- Holds a worm under its wheel and lets a fitter take up wear by moving the worm 0.5 mm up or down.
- Datum: midway between two chamber walls, along the worm, in mm.
- Walls: 240 to 265 out on both sides, bored 112 in line. The belt-side wall has four M10 threads, 16 deep, on a 150 circle round its bore, 24° to each side of straight up and straight down. The sleeve enters from the belt side; oil must not pass the bores.
- Worm: 68 over its thread. Bearings, 80 outside: 135 to 184.5 at the belt end, 163.5 to 184.5 at the other. Each end has a cap with an 80 spigot and six M6 screws on a 92 circle.
- Wheel: 466 diameter, axis 255 above the worm's.
- Outside the belt-side wall, a motor plate's arms stand 73 to each side of the worm. A 121 pulley with its belt starts at 300 and stays on during adjustment.
- Peak thrust, either way: 2900 N m / 0.225 m = 12.9 kN.
- Oil bath; 12 a year.

Boring the sleeve 3 mm off its centre turns a rotation into the lift that is asked: 3 × sin 10° = 0.52 mm. Four arc slots in the flange allow 10° each way round M10 screws, which also take the outward thrust.

I cast it hollow in GJL-300 from a foam pattern. Cut from 180 mm steel bar, it would start at 111 kg and mostly become chips. The casting is bored, turned, milled and ground, and its bearing seats are honed.

The body is 112 mm where it sits in the walls, with an O-ring groove in each seat. Between them it is 2 mm thinner, so it slides in freely. A window 250 mm long lets the wheel in; the wheel's chord there is 239 mm. A 20 mm hole underneath admits oil.

The flange is 180 mm across, but flats cut it to 114 mm. Left round, it would hit the motor plate's arms. A 12.8 mm square hole, 75 mm above the centre, takes a 1/2 inch drive over the pulley.

CAD program (build123d, mm):

```python
"""Eccentric sleeve. z runs along its outside's axis toward the belt, from midway between the walls; y points down."""

from math import cos, radians, sin
from build123d import *

SUMP_HALF = 240
INNER_T = 25
INNER_Y = SUMP_HALF + INNER_T
FIT = 0.04
MOUTH = 2
ECCENTRIC = 3
WORM_BEARING, WORM_SPAN = (40, 80, 24.75, 19), 135  # ISO 355 32208, two face to face at the belt's end, take the thrust both ways; their cups' shoulder from the middle
TAIL_BEARING = (35, 80, 21)
CUP_BACK = WORM_SPAN + 2 * WORM_BEARING[2]
TAIL_SPAN = CUP_BACK - TAIL_BEARING[2]
SLEEVE_D, SLEEVE_BORE, SLEEVE_FLANGE_D, SLEEVE_FLANGE_T = 112, 72, 180, 14
SLEEVE_END, SLEEVE_RING_Y, SLEEVE_FLATS = INNER_Y + SLEEVE_FLANGE_T, INNER_Y - INNER_T / 2, SLEEVE_D + 2
WAIST_D, WAIST_HALF, OIL_WAY = SLEEVE_D - 2, 220, 20
SLEEVE_CIRCLE, SLEEVE_ANGLES, SLEEVE_SWING = 150, (66, 114, 246, 294), 10
SQUARE_AT, SQUARE_AF = (0, -SLEEVE_CIRCLE / 2), 12.8  # above the pulley: ISO 1174 1/2 inch square drive, which turns the sleeve
WINDOW_HALF, WINDOW_FLOOR = 125, 18
CAP_BOLTS = (92, 6, 30)
CAP_THREAD_L = 15
G18, G14, G38, G12, G34 = 9.73, 13.16, 16.66, 20.96, 26.44  # ISO 228
PITCH = {3: 0.5, 4: 0.7, 5: 0.8, 6: 1, 8: 1.25, 10: 1.5, 12: 1.75, 16: 2, 20: 2.5, 24: 3, 30: 3.5, G18: 0.907, G14: 1.337, G38: 1.337, G12: 1.814, G34: 1.814}
CLEAR = {3: 3.6, 5: 5.5, 6: 6.6, 8: 9, 10: 11, 12: 13, 16: 17.5, 20: 22}
THIN_CORD = 2.5
PX = (1, 0, 0)
PY = (0, 1, 0)
UP = (0, 0, 1)
STANDING = (Align.CENTER, Align.CENTER, Align.MIN)
CUT = Mode.SUBTRACT


def place(origin, z_dir=UP, x_dir=None):
    return Location(Plane(origin=origin, x_dir=x_dir or (PY if abs(z_dir[0]) > 0.9 else PX), z_dir=z_dir))


def circle(d, count, first=0):
    return [(d / 2 * cos(radians(first + 360 * k / count)), d / 2 * sin(radians(first + 360 * k / count))) for k in range(count)]


def outline_on(plane, corners):
    """A polygon; a third number rounds that corner."""
    with BuildSketch(plane, mode=Mode.PRIVATE) as outline:
        Polygon(*[c[:2] for c in corners], align=None)
        for c in corners:
            if len(c) > 2:
                fillet(outline.vertices().sort_by_distance((*c[:2], 0))[0], c[2])
    return outline.sketch


def turned(*profile, mode=Mode.ADD):
    """Revolves (diameter, z) corners about z."""
    revolve(outline_on(Plane.XZ, [(d / 2, *rest) for d, *rest in profile]), Axis.Z, mode=mode)


def block(xs, ys, zs, mode=Mode.ADD):
    with Locations((min(xs), min(ys), min(zs))):
        Box(*(abs(b - a) for a, b in (xs, ys, zs)), align=Align.MIN, mode=mode)


def rod(points, along, d, length, mode=Mode.ADD):
    with Locations(*[place(p, along) for p in points]):
        Cylinder(d / 2, length, align=STANDING, mode=mode)


def drill(points, along, d, depth):
    rod(points, along, d, depth, CUT)


def tap(points, along, d, depth):
    """Blind threads, drilled two pitches deeper."""
    drill(points, along, d, depth)
    drill(points, along, round(d - PITCH[d], 1), depth + 2 * PITCH[d])


def lead_in(points, along, d):
    """A bore's chamfered mouth, which lets an O-ring in."""
    with Locations(*[place(p, along) for p in points]):
        Cone(d / 2 + MOUTH, d / 2, MOUTH, align=STANDING, mode=CUT)


def hexagon(at, along, flats, length, mode=Mode.ADD, sides=6):
    with BuildSketch(Plane(place(at, along))) as outline:
        RegularPolygon(flats / 2, sides, major_radius=False, rotation=0 if sides == 6 else 180 / sides)
    extrude(outline.sketch, length, mode=mode)


def groove_section(face_d, z, cord, inside=False):
    """Groove for an O-ring that is squeezed by a fifth."""
    floor, mouth = (face_d + 1.6 * cord, face_d - 1) if inside else (face_d - 1.6 * cord, face_d + 1)
    return [(floor, z - 0.64 * cord), (mouth, z - 0.64 * cord), (mouth, z + 0.64 * cord), (floor, z + 0.64 * cord)]


def recess(inside, outside, start, end):
    return [(inside, start), (outside, start), (outside, end), (inside, end)]


def undercut(d, shoulder, width, depth=0.5):
    """Run-out for the grinding wheel or the threading tool beside a shoulder."""
    return recess(d - 2 * depth, d + 1, shoulder, shoulder + width)


def grooved(section, *grooves):
    turned(*section)
    for groove in grooves:
        turned(*groove, mode=CUT)


SLEEVE_FIT = SLEEVE_D - FIT
SLEEVE_SECTION = [(0, -SLEEVE_END), (SLEEVE_FIT - 2, -SLEEVE_END), (SLEEVE_FIT, 3 - SLEEVE_END), (SLEEVE_FIT, INNER_Y), (SLEEVE_FLANGE_D, INNER_Y), (SLEEVE_FLANGE_D, SLEEVE_END - 1), (SLEEVE_FLANGE_D - 2, SLEEVE_END), (0, SLEEVE_END)]
SLEEVE_WAIST = [(SLEEVE_D + 2, -WAIST_HALF - 8), (WAIST_D, -WAIST_HALF), (WAIST_D, WAIST_HALF), (SLEEVE_D + 2, WAIST_HALF + 8)]
SLEEVE_SEATS = [(-SLEEVE_END, -TAIL_SPAN), (WORM_SPAN, SLEEVE_END)]
SLEEVE_GROOVES, SLEEVE_UNDERCUT = [groove_section(SLEEVE_D, side * SLEEVE_RING_Y, THIN_CORD) for side in (-1, 1)], undercut(SLEEVE_D, INNER_Y, -5)


def cap_threads(side):
    return [(x + ECCENTRIC, y, side * SLEEVE_END) for x, y in circle(*CAP_BOLTS)]


with BuildPart() as piece:
    grooved(SLEEVE_SECTION, SLEEVE_WAIST, SLEEVE_UNDERCUT, *SLEEVE_GROOVES)
    drill([(ECCENTRIC, 0, -SLEEVE_END)], UP, SLEEVE_BORE, 2 * SLEEVE_END)
    for start, end in SLEEVE_SEATS:
        drill([(ECCENTRIC, 0, start)], UP, WORM_BEARING[1], end - start)
    hexagon((*SQUARE_AT, INNER_Y), UP, SQUARE_AF, SLEEVE_FLANGE_T, CUT, sides=4)
    block((-SLEEVE_D, SLEEVE_D), (-SLEEVE_D, -WINDOW_FLOOR), (-WINDOW_HALF, WINDOW_HALF), CUT)
    drill([(ECCENTRIC, 0, 0)], PY, OIL_WAY, SLEEVE_D)
    for side in (-1, 1):
        lead_in([(ECCENTRIC, 0, side * SLEEVE_END)], (0, 0, -side), WORM_BEARING[1])
        block((side * SLEEVE_FLATS / 2, side * SLEEVE_D), (-SLEEVE_D, SLEEVE_D), (INNER_Y, SLEEVE_END), CUT)
        tap(cap_threads(side), (0, 0, -side), 6, CAP_THREAD_L)
    with BuildSketch(Plane.XY.offset(INNER_Y)):
        for angle in SLEEVE_ANGLES:
            SlotArc(Edge.make_circle(SLEEVE_CIRCLE / 2, start_angle=angle - SLEEVE_SWING, end_angle=angle + SLEEVE_SWING), CLEAR[10])
    extrude(amount=SLEEVE_FLANGE_T, dir=UP, mode=CUT)

result = piece.part
```
